- Fixing point for a spray nozzle's hanger under a drone's motor.
- Datum: the motor's axis at the arm's underside; x outward, z up.
- Arm: tube 50 mm wide and 30 mm high, ending at x = 34. A drain hole at x = -35 must stay open.
- Motor: held by four M4 screws from below at (±11.3, ±11.3), heads 7 mm across and 4 mm high. They pass through this piece and the tube; the motor's threads begin at the tube's top and are 6.5 mm deep.
- Hanger: two cheeks, 24.2 mm apart inside, reaching from x = -9 to 30 and up to z = -9, held by M3 cross bolts at x = 18 and 25.5, z = -16. It must come off with the motor still fixed.
- Load: 20 N from any side at the nozzle tip, 288 mm below the arm.
- It flies, so it must be light.
- Spray and rinsing water. 1,200 a year.

Sharing the motor's screws saves drilling the arm again, but the hanger must come off without loosening them. So the screws clamp only a flange, 34 mm wide, and the hanger grips a narrower body below it. The flange is 4 mm thick: an M4 x 40 screw then reaches 40 − 30 − 4 = 6 mm into the motor's 6.5 mm threads.

The body is 24 mm wide, to fit between the cheeks, and ends 22 mm below the arm. Reliefs of 8.4 mm round the screws let a head and its key pass once the hanger is off; until then its cheeks cover the outer two. The reliefs also explain why the hanger's bolts sit out beyond x = 16. The block runs to x = 34, flush with the arm, and stops at x = -24, clear of the drain.

I mill it from 6061-T6. A through window and a pocket 12 mm deep take out about 35 g. Below the pocket 10 mm stay solid for the cross bolts, which see 20 × 272 / 7.5 = 725 N.

The pocket opens upward against the arm, and spray or rinsing water can creep in through the joint. With a closed floor about 3 ml would stay, so a 3 mm hole drains the pocket down through its floor at x = 29.5, y = 0, where it clears the outer cross bolt's hole by 0.85 mm.

The part in FreeCAD (millimetres):

```python
"""Drop block. Hangs under the motor on the motor's own screws; z counts from the arm's underside."""

import math
import FreeCAD as App
import Part
from FreeCAD import Vector

M4_CLEAR = 4.5
M3_CROSS = 3.3
MOTOR_PCD = 32
BLOCK_X, BLOCK_W, BLOCK_H, BLOCK_FLANGE_W, BLOCK_FLANGE_T, BLOCK_RELIEF_D = (-24, 34), 24, 22, 34, 4, 8.4
BLOCK_WINDOW_X, BLOCK_WINDOW, BLOCK_BAY = -3.5, (36, 11), (11, 20)
BLOCK_POCKET_X, BLOCK_POCKET, BLOCK_POCKET_DEPTH = 24, (15, 19), 12
BLOCK_DRAIN_X, BLOCK_DRAIN_D = 29.5, 3  # between the outer cross bolt and the pocket's end
FORK_BOLT_XS, FORK_BOLT_Z = (18, 25.5), -16


def polar(r, angle):
    """The point r along a ray at that angle."""
    a = math.radians(angle)
    return (r * math.cos(a), r * math.sin(a))


def on_square(pcd):
    return [polar(pcd / 2, a) for a in (45, 135, 225, 315)]


MOTOR_SCREWS = on_square(MOTOR_PCD)


def rounded_box(x, length, width, radius, bottom, top):
    """A box centred on (x, 0), with its upright edges rounded."""
    box = Part.makeBox(length, width, top - bottom, Vector(x - length / 2, -width / 2, bottom))
    upright = [e for e in box.Edges if abs(e.Vertexes[0].Z - e.Vertexes[1].Z) > 1e-6]
    return box.makeFillet(radius, upright)


def block_window():
    return rounded_box(BLOCK_WINDOW_X, *BLOCK_WINDOW, 4.5, -BLOCK_H, 0)


def block_bay():
    """Widens the window between the screws."""
    return rounded_box(0, *BLOCK_BAY, 4.5, -BLOCK_H, 0)


def block_pocket():
    return rounded_box(BLOCK_POCKET_X, *BLOCK_POCKET, 4.5, -BLOCK_POCKET_DEPTH, 0)


mid_x, length = sum(BLOCK_X) / 2, BLOCK_X[1] - BLOCK_X[0]
flange = rounded_box(mid_x, length, BLOCK_FLANGE_W, 4, -BLOCK_FLANGE_T, 0)
body = rounded_box(mid_x, length, BLOCK_W, 3, -BLOCK_H, -BLOCK_FLANGE_T)
for x, y in MOTOR_SCREWS:
    body = body.cut(Part.makeCylinder(BLOCK_RELIEF_D / 2, BLOCK_H - BLOCK_FLANGE_T, Vector(x, y, -BLOCK_H)))
block = flange.fuse(body).removeSplitter()

for x, y in MOTOR_SCREWS:
    block = block.cut(Part.makeCylinder(M4_CLEAR / 2, BLOCK_H + 2, Vector(x, y, -BLOCK_H - 1)))
for opening in (block_window(), block_bay(), block_pocket()):
    block = block.cut(opening)
# drains the pocket through its floor
block = block.cut(Part.makeCylinder(BLOCK_DRAIN_D / 2, BLOCK_H + 2, Vector(BLOCK_DRAIN_X, 0, -BLOCK_H - 1)))
for x in FORK_BOLT_XS:
    block = block.cut(Part.makeCylinder(M3_CROSS / 2, BLOCK_W + 2, Vector(x, -BLOCK_W / 2 - 1, FORK_BOLT_Z), Vector(0, 1, 0)))

result = block.removeSplitter()
Part.show(result)
```
